- Drives one track of a small robot from a gear motor. Datum: wheel axis and inner face.
- Motor shaft: 3 mm, 2.5 over its flat, reaching 8.2 mm into the wheel. The gearbox must not be pressed on along its axis.
- Stall torque 0.12 N m; 100 rpm in use.
- Track: links of 13 mm pitch, 17 wide and 4 thick, their middle 11.2 mm from the datum face. Eight links make one turn, to match the idler.
- Each link has a diamond window, 7.6 across the track and 6.6 along it.
- Pin heads, 2.9 in diameter, stand 0.6 mm out of the links' sides on a 17 mm radius.
- The robot's wall is 0.3 mm inside the datum face.
- The track must not walk off outward.
- Needed: 40 a year, for dry indoor use.

A pressed hub would load the gearbox, so the wheel slides on with 0.1 mm of play on each side and a set screw clamps it to the shaft's flat. Plastic threads would strip, so the M3 x 10 screw runs in a square nut, in a slot where it cannot turn. With the track on, the screw is hard to reach, hence thread locker.

The drum has eight flats, 27.3 mm across, one for each link. Pyramid teeth 2.3 mm high and 6 x 6.9 mm at the foot enter the windows with about 0.2 mm to spare all round. A 31 mm flange guides the track's outer edge, and its sloped face leaves the pin heads free.

The wheel is printed in PLA on its inner face, which keeps the D bore upright and round; the screw's lying hole is drilled afterwards. The inner 9 mm stay solid round screw and nut. Further out, six pockets leave ribs between hub and rim.

CAD program (build123d, mm):

```python
"""Drive wheel. Slides onto the shaft, since the gearbox bears no pressing; a set screw in a captive square nut, set with thread locker, keeps it there."""

import math
from build123d import *

UP = (Align.CENTER, Align.CENTER, Align.MIN)
LOCATE = 0.1
RUN = 0.2
LEAD_IN = 0.4
PITCH = 13
LINK_W = 17
LINK_T = 4
TEETH = 8
STEP = 360 / TEETH
LINK_R = PITCH / 2 / math.tan(math.radians(STEP / 2))
TRACK_X = 40
SHAFT_D, SHAFT_FLAT, SHAFT_L = 3, 2.5, 10
TUB_W = 57
WHEEL_GAP = 0.3
WHEEL_X = TUB_W / 2 + WHEEL_GAP
WHEEL_W = 22.8
FLANGE_D, FLANGE_T, RIM_T = 31, 1.5, 1.3
DRUM_R = LINK_R - LINK_T / 2 - LOCATE / 2  # to the eight flats
TOOTH_H = 2.3
TOOTH_FOOT, TOOTH_TIP = (6, 6.9), (2.6, 2.2)  # diagonals round the wheel and along its axis
DISH_R, DISH_FLARE, DISH_FLOOR = 12, 3, 4
HUB_D = 14.4
HUB_H = 17.6
RIBS, RIB_ANGLE, RIB_KNEE, RIB_DROP = 6, 30, 10, 1.5
GRUB_HOLE = 3.2
GRUB_Z = 4.2
GRUB_BOSS_H = 9
NUT_FLATS, NUT_H, NUT_R = 5.5, 1.8, 7.4  # its DIN 562 square nut, and how far from the axis that bears
MOTOR_X = TUB_W / 2 - 1.5  # the gearbox's front


def diamond(wide, long):
    return (wide / 2, 0), (0, long / 2), (-wide / 2, 0), (0, -long / 2)


def wheel_blank():
    """Axis z, inner face on z = 0: eight-sided drum with teeth, guide flange, ribbed dish."""
    track = TRACK_X - WHEEL_X
    flange = track + LINK_W / 2
    rim = FLANGE_D / 2 - RIM_T
    with BuildPart() as wheel:
        with BuildSketch():
            RegularPolygon(DRUM_R, TEETH, major_radius=False)
        extrude(amount=WHEEL_W - FLANGE_T)
        chamfer(wheel.faces().sort_by(Axis.Z)[0].edges(), LEAD_IN)
        with BuildSketch(Plane.XZ) as section:
            Polygon((0, flange), (DRUM_R - LOCATE, flange), (FLANGE_D / 2, WHEEL_W - FLANGE_T), (FLANGE_D / 2, WHEEL_W), (0, WHEEL_W), align=None)
            fillet(section.vertices().group_by(Axis.X)[-1], 0.5)
        revolve(axis=Axis.Z)
        for k in range(TEETH):
            out = Vector(1, 0, 0).rotate(Axis.Z, (k + 0.5) * STEP)
            flat = Plane(out * DRUM_R + Vector(0, 0, track), x_dir=Vector(0, 0, 1).cross(out), z_dir=out)
            with BuildSketch(flat):
                Polygon(*diamond(*TOOTH_FOOT))
            with BuildSketch(flat.offset(TOOTH_H)):
                Polygon(*diamond(*TOOTH_TIP))
            loft(ruled=True)
        with BuildSketch(Plane.XZ):  # the dish, down to the hub
            Polygon((0, HUB_H), (HUB_D / 2, HUB_H), (RIB_KNEE, WHEEL_W - RIB_DROP), (rim - LEAD_IN, WHEEL_W - LEAD_IN), (rim, WHEEL_W), (0, WHEEL_W), align=None)
        revolve(axis=Axis.Z, mode=Mode.SUBTRACT)
        for k in range(RIBS):  # the pockets between the ribs
            with BuildSketch(Plane.XZ.rotated((0, 0, k * 360 / RIBS + RIB_ANGLE / 2))):
                Polygon((HUB_D / 2, DISH_FLOOR), (DISH_R, DISH_FLOOR), (DISH_R, WHEEL_W - DISH_FLARE), (rim - LEAD_IN, WHEEL_W - LEAD_IN), (rim - LEAD_IN, WHEEL_W), (HUB_D / 2, WHEEL_W), align=None)
            revolve(axis=Axis.Z, revolution_arc=360 / RIBS - RIB_ANGLE, mode=Mode.SUBTRACT)
    return wheel.part


bore = SHAFT_D / 2 + LOCATE
blank = wheel_blank()
with BuildPart() as wheel:
    add(blank)
    Cylinder(DISH_R + 1, GRUB_BOSS_H, align=UP)  # solid round the set screw
    with BuildSketch():  # D bore for the N20 shaft
        Circle(bore)
        with Locations((0, SHAFT_FLAT - SHAFT_D / 2 + LOCATE)):
            Rectangle(2 * bore, bore, align=(Align.CENTER, Align.MIN), mode=Mode.SUBTRACT)
    extrude(amount=MOTOR_X + SHAFT_L - WHEEL_X + 2 * RUN, mode=Mode.SUBTRACT)
    Cone(bore + LEAD_IN, bore - 2 * LEAD_IN, 3 * LEAD_IN, align=UP, mode=Mode.SUBTRACT)
    with Locations((0, 0, GRUB_Z)):  # way for the set screw
        Cylinder(GRUB_HOLE / 2, FLANGE_D, rotation=(-90, 0, 0), align=UP, mode=Mode.SUBTRACT)
    with Locations((0, NUT_R, 0)):  # slot for a DIN 562 M3 nut, with its lead-in
        Box(NUT_FLATS + 2 * LOCATE, NUT_H + RUN, GRUB_Z + NUT_FLATS / 2 + LOCATE, align=(Align.CENTER, Align.MAX, Align.MIN), mode=Mode.SUBTRACT)
    with BuildSketch():
        with Locations((0, NUT_R - (NUT_H + RUN) / 2)):
            Rectangle(NUT_FLATS + 2 * (LOCATE + LEAD_IN), NUT_H + RUN + 2 * LEAD_IN)
    extrude(amount=LEAD_IN, taper=45, mode=Mode.SUBTRACT)

result = wheel.part
```
